- Closes for good the end of a bent gas tube that lies in the broth of a bioreactor.
- Tube: 316L, 6 mm outside, 4 mm bore.
- The last gas hole, 0.5 mm wide, is in the tube's wall, its centre 3 mm from the end. It must stay open.
- Beyond the end, 11 mm of free room before the next run of tube.
- Gas at up to 0.5 bar inside; broth outside; steam at 121 °C.
- No crevice that a cleaning brush cannot reach on the outside.
- 300 a year.

A permanent closure in broth is best welded, and like metals weld best, so this is a small 316L turning.

A 3.8 mm spigot slips into the 4 mm bore and centres the plug by itself. The head is 6 mm across, the same as the tube, so the weld joins two equal edges and leaves no step outside. At 1.5 mm thick, it uses little of the free room.

The spigot's length needs care, because the last gas hole begins 2.75 mm from the tube's end. A 3 mm spigot is too long: its tip reaches 0.25 mm under the hole, half the hole's width. A 0.3 mm chamfer starts at 2.7 mm, but that keeps the full diameter only 0.05 mm short of the hole, and an error of 0.1 mm in the spigot's length or the hole's place uses that up and can choke the gas. So the spigot is 2 mm long, which leaves 0.75 mm clear. The gas pushes with only 0.05 x 12.6 = 0.6 N, which any sound weld holds.

CAD program (build123d, mm):

```python
"""Sparger plug."""

from build123d import *

LID_D = 160
PIPE_D = 6
PIPE_WALL = 1
SPARGER_PLUG = [(PIPE_D - 2 * PIPE_WALL - 0.2, -2, 0.3), (PIPE_D - 2 * PIPE_WALL - 0.2, 0), (PIPE_D, 0), (PIPE_D, 1.5)]  # the spigot stops short of the last gas hole
CUT = Mode.SUBTRACT


def contour(points):
    """The (radius, z) corners of a turned outline, with its chamfers."""
    ends = [(points[0][0] + 1, points[0][1]), *points, (points[-1][0] + 1, points[-1][1])]
    out = []
    for before, (d, z, *edge), after in zip(ends, ends[1:], ends[2:]):
        for other in (before, after) if edge else [None]:
            if other is None:
                out.append((d / 2, z))
            elif other[1] == z:
                out.append((d / 2 + edge[0] * (-1 if other not in points or other[0] < d else 1), z))
            else:
                out.append((d / 2, z + edge[0] * (1 if other[1] > z else -1)))
    return out


def bore_contour(points):
    """The same for a bore, whose chamfers open outward."""
    return [(-r, z) for r, z in contour([(-d, *rest) for d, *rest in points])]


def section(outline, bore=None, grooves=()):
    """Half the section of a turned piece, in the XZ plane."""
    outside = contour(outline)
    inside = bore_contour(bore) if bore else [(0, outside[0][1]), (0, outside[-1][1])]
    with BuildSketch(Plane.XZ) as half:
        Polygon(*outside, *inside[::-1], align=None)
        for d, z0, z1 in grooves:
            with Locations((d / 2, z0)):
                Rectangle(LID_D, z1 - z0, align=Align.MIN, mode=CUT)
    return half.sketch


with BuildPart() as plug:
    revolve(section(SPARGER_PLUG), Axis.Z)

result = plug.part
```
